Each steered wheel of an inspection robot hangs from one side on this piece, 240 of which are needed a year. With the datum on the floor under the vertical kingpin, which stands over the tyre's middle, the kingpin ends in a 50 mm flange facing down at 240 mm, with a 14 mm bore, a 22 mm pilot 2.5 mm long, four M6 screws on 36 mm and, midway between two of them on the same circle, a 5 mm dowel standing out 5 mm; the wheel is 206 mm across and 56 mm wide, its hub ends 29 mm inboard, and its 16 mm axle at 103 mm height, with a flat facing down 7 mm under its centre, can be gripped from 37 to 63 mm inboard by a clamp from below with two M6 screws 32 mm apart. It carries 800 N upward and 300 N sideways at the floor, and must lead a 6 mm cable from axle to kingpin bore through dust and wet.

The load path is a hook: down beside the wheel, then across over the tyre. I mill it from 6061-T6 plate, 64 mm wide, with a column 26 mm thick and an arm 14 mm thick. That leaves 8 mm to the hub and 20 mm over the tyre.

Beside the kingpin flange, where the cable groove crosses the arm, 300 × 0.233 + 800 × 0.024 = 89 N m acts on about 1,890 mm³, or 47 MPa. A 13 mm fillet leads into the column. The leg is weakest in this corner, where its sloping back leaves 10.3 mm behind the fillet and 2.3 mm behind the groove. There 300 × 0.220 + 800 × 0.041 = 99 N m acts on about 1,020 mm³, or 97 MPa, and the tight curve raises that to about 120 MPa at the fillet. The plate yields at 240 MPa, so the corner holds twice the load.

The axle lies in the round end of a slot that is open below, so a wheel comes off with the steering in place, once its cable is drawn out of the kingpin. The foot stops 0.5 mm short of the clamp, so the screws pinch the axle and not the leg.

The pilot alone centres the leg. The dowel only sets its angle, so it gets a radial slot, 6 × 5.03 mm. The cable lies in an 8 × 8 mm groove facing the wheel, out of reach of obstacles; two slit rubber inserts, glued into the groove in the column, hold it there. On its way into the kingpin its 20 mm bends bring it up to 6.5 mm below the arm, which leaves 13.5 mm to the tyre.

CAD program (build123d, mm):

```python
"""Leg."""

import math
from functools import cache
from build123d import *

PITCH = {2: 0.4, 2.5: 0.45, 3: 0.5, 4: 0.7, 5: 0.8, 6: 1, 8: 1.25}
CLEAR = {2: 2.4, 2.5: 2.9, 3: 3.4, 4: 4.5, 5: 5.5, 6: 6.6}
WHEEL_R = 103
AXLE_D, AXLE_FLAT = 16, 7  # the flat lies this far under the axle's centre
LEG_W = 64
LEG_INNER = -63
LEG_OUTER = -37
LEG_TOP, LEG_ARM_T, LEG_KNEE = 240, 14, 180
LEG_FOOT = WHEEL_R - AXLE_FLAT + 0.5
CLAMP_SCREW_X = 16
LEG_FILLET, LEAD_GROOVE, GROOVE_END_R = 13, 8, 20  # the hub motor's lead lies in a groove that faces the wheel
LEG_MID = (LEG_INNER + LEG_OUTER) / 2
KINGPIN_BORE = 14
KINGPIN_PCD = 36
KINGPIN_PILOT_D = 22
KING_DOWEL_D = 5
KING_DOWEL_ANGLE = 180
LEG_SLOT_L, LEG_SLOT_W, LEG_SLOT_DEPTH = 6, KING_DOWEL_D + 0.03, 6  # the pilot centres the leg, so its dowel sits in a radial slot


def outline(points, plane=Plane.XY):
    """A closed outline. A third number rounds that corner, a negative one chamfers it."""
    corners = []
    for before, (x, y, *size), after in zip([points[-1], *points], points, [*points[1:], points[0]]):
        p = Vector(x, y)
        u, v = (Vector(*before[:2]) - p).normalized(), (Vector(*after[:2]) - p).normalized()
        if not size or not size[0]:
            corners.append([p])
        elif size[0] < 0:
            corners.append([p - u * size[0], p - v * size[0]])
        else:
            half, r = math.radians(u.get_angle(v)) / 2, size[0]
            corners.append([p + u * (r / math.tan(half)), p + (u + v).normalized() * (r / math.sin(half) - r), p + v * (r / math.tan(half))])
    edges = []
    for corner, following in zip(corners, [*corners[1:], corners[0]]):
        if len(corner) > 1:
            edges.append(Edge.make_three_point_arc(*corner) if len(corner) == 3 else Edge.make_line(*corner))
        if (following[0] - corner[-1]).length > 1e-6:
            edges.append(Edge.make_line(corner[-1], following[0]))
    face = Face(Wire(edges))
    return plane * (face if face.normal_at().Z > 0 else -face)


def circle_of(pcd, angles, z=0, under=False):
    """Places on a pitch circle: a number of even ones, half a step off x, or the angles. Under: they face -z."""
    angles = [(k + 0.5) * 360 / angles for k in range(angles)] if isinstance(angles, int) else angles
    return [Rot(0, 0, a) * Pos(pcd / 2, 0, z) * Rot(180 * under, 0, 0) for a in angles]


def below(points, z):
    return [Pos(x, y, z) * Rot(180, 0, 0) for x, y in points]


@cache
def hole_shape(steps):
    return Solid.revolve(outline([(0, 0), *steps, (0, steps[-1][1])] if steps[-1][0] else [(0, 0), *steps], Plane.XZ), 360, Axis.Z)


def holes(places, d, depth, counterbore=None, countersink=None):
    """Plain holes down from each place. Counterbore: (diameter, depth); countersink: its diameter at the place."""
    mouth = [(d / 2, 0)]
    if counterbore:
        mouth = [(counterbore[0] / 2, 0), (counterbore[0] / 2, -counterbore[1]), (d / 2, -counterbore[1])]
    if countersink:
        mouth = [(countersink / 2, 0), (d / 2, (d - countersink) / 2)]
    add([at * hole_shape((*mouth, (d / 2, -depth))) for at in places], mode=Mode.SUBTRACT)


def blind_threads(places, d, depth):
    """Tapped holes, drilled three pitches deeper, with the drill's point."""
    core, floor = (d - PITCH[d]) / 2, -depth - 3 * PITCH[d]
    shape = hole_shape(((d / 2, 0), (d / 2, -depth), (core, -depth), (core, floor), (0, floor - core * math.tan(math.radians(20)))))
    add([at * shape for at in places], mode=Mode.SUBTRACT)


LEG_PROFILE = [(LEG_INNER, LEG_FOOT), (LEG_OUTER, LEG_FOOT), (LEG_OUTER, LEG_TOP - LEG_ARM_T, LEG_FILLET), (32, LEG_TOP - LEG_ARM_T), (32, LEG_TOP),
               (-38, LEG_TOP, 8), (LEG_INNER, LEG_KNEE, 30)]
CLAMP_SCREWS = [(-CLAMP_SCREW_X, LEG_MID), (CLAMP_SCREW_X, LEG_MID)]


def lead_groove():
    y, z = LEG_OUTER - LEAD_GROOVE, LEG_TOP - LEG_ARM_T + LEAD_GROOVE
    end, foot = GROOVE_END_R - 10, WHEEL_R - GROOVE_END_R
    return outline([(y, foot, GROOVE_END_R), (end, foot), (end, z, GROOVE_END_R), (y, z, LEG_FILLET + LEAD_GROOVE)], Plane.YZ)


with BuildPart() as part:
    extrude(outline(LEG_PROFILE, Plane.YZ), LEG_W / 2, both=True)
    with BuildSketch(Plane.XZ):
        with Locations((0, WHEEL_R - 10)):
            SlotCenterToCenter(20, AXLE_D, rotation=90)
    extrude(amount=-LEG_INNER, mode=Mode.SUBTRACT)
    extrude(lead_groove(), LEAD_GROOVE / 2, both=True, mode=Mode.SUBTRACT)
    holes([Pos(0, 0, LEG_TOP)], KINGPIN_BORE, LEG_ARM_T, counterbore=(KINGPIN_PILOT_D, 3))
    holes(circle_of(KINGPIN_PCD, 4, LEG_TOP), CLEAR[6], LEG_ARM_T)
    with BuildSketch(*circle_of(KINGPIN_PCD, [KING_DOWEL_ANGLE], LEG_TOP)):
        SlotOverall(LEG_SLOT_L, LEG_SLOT_W)
    extrude(amount=-LEG_SLOT_DEPTH, mode=Mode.SUBTRACT)
    blind_threads(below(CLAMP_SCREWS, LEG_FOOT), 6, 15)

result = part.part
```
